When a fish runs, the reel should click loudly. A sprung, hardened plunger does it, and your part is what it clicks against. It turns with the spool, on a flat aluminium face inside a 103 mm recess that can be tapped.

Heights count from that face. The plunger is 7 mm in diameter with a nose of 3.4 mm radius, 46 mm from the spool's axis, and presses with about 7 N. Switched on, it can come down to 0.35 mm. Switched off, its tip waits at 3 mm, but the spool can float 1.4 mm toward it. A shaft end 32.5 mm from the axis, 14 mm across, stands 4.5 mm off the face and sees the same float. I want a click at least every 25 mm of line from a full 120 mm spool. Salt spray gets in. 600 a year.

The plunger would soon wear the aluminium, so it gets a ring of hard 301 spring strip, laser cut and tumbled. The float leaves 1.6 mm under the idle plunger; strip of 0.91 mm keeps about 0.7 mm clear.

A full spool pays out 377 mm a turn, so 18 slots give a click every 21 mm. Each slot is 4 mm wide and about 12 mm long round the 46 mm circle, with some 4 mm of land between slots. The round nose sinks nearly 0.6 mm into a slot before it meets the edges, which makes a sharp drop yet lets it ride out in either direction.

The ring is 101 mm outside and 60 mm inside. Four M3 screws hold it on a 33.5 mm radius. They pass under the shaft end, so they need low button heads: plate and head together stand under 2.6 mm, within the 3.1 mm that the float leaves.

CAD program (FreeCAD, mm):

```python
"""Click plate."""

import math

import FreeCAD as App
import Part
from FreeCAD import Vector

CLICK_T, CLICK_D, CLICK_BORE, CLICK_SLOTS, CLICK_SLOT_W, CLICK_SLOT_ARC, CLICK_SCREW_R = 0.91, 101, 60, 18, 4, 10, 33.5
CLICKER_R = 46
CLICKER_ANGLE = 228


def screwed_ring(outside, bore, thickness, screw_radius):
    ring = Part.makeCylinder(outside / 2, thickness)
    holes = [Part.makeCylinder(bore / 2, thickness)]
    for i in range(4):
        hole = Part.makeCylinder(1.6, thickness, Vector(screw_radius, 0, 0))
        holes.append(hole.rotated(Vector(0, 0, 0), Vector(0, 0, 1), i * 90))
    return ring.cut(holes)


def arc_slot(radius, arc, width, thickness):
    half = math.radians(arc / 2)
    c, s = math.cos(half), math.sin(half)
    inner, outer = radius - width / 2, radius + width / 2
    # Middle of the rounded end
    tip_x, tip_y = radius * c - width / 2 * s, radius * s + width / 2 * c
    outer_start, outer_end = Vector(outer * c, -outer * s, 0), Vector(outer * c, outer * s, 0)
    inner_start, inner_end = Vector(inner * c, inner * s, 0), Vector(inner * c, -inner * s, 0)
    edges = [
        Part.Arc(outer_start, Vector(outer, 0, 0), outer_end).toShape(),
        Part.Arc(outer_end, Vector(tip_x, tip_y, 0), inner_start).toShape(),
        Part.Arc(inner_start, Vector(inner, 0, 0), inner_end).toShape(),
        Part.Arc(inner_end, Vector(tip_x, -tip_y, 0), outer_start).toShape(),
    ]
    return Part.Face(Part.Wire(edges)).extrude(Vector(0, 0, thickness))


slot = arc_slot(CLICKER_R, CLICK_SLOT_ARC, CLICK_SLOT_W, CLICK_T)
slots = [
    slot.rotated(Vector(0, 0, 0), Vector(0, 0, 1), CLICKER_ANGLE + i * 360 / CLICK_SLOTS)
    for i in range(CLICK_SLOTS)
]

plate = screwed_ring(CLICK_D, CLICK_BORE, CLICK_T, CLICK_SCREW_R).cut(slots)

result = plate
Part.show(result)
```
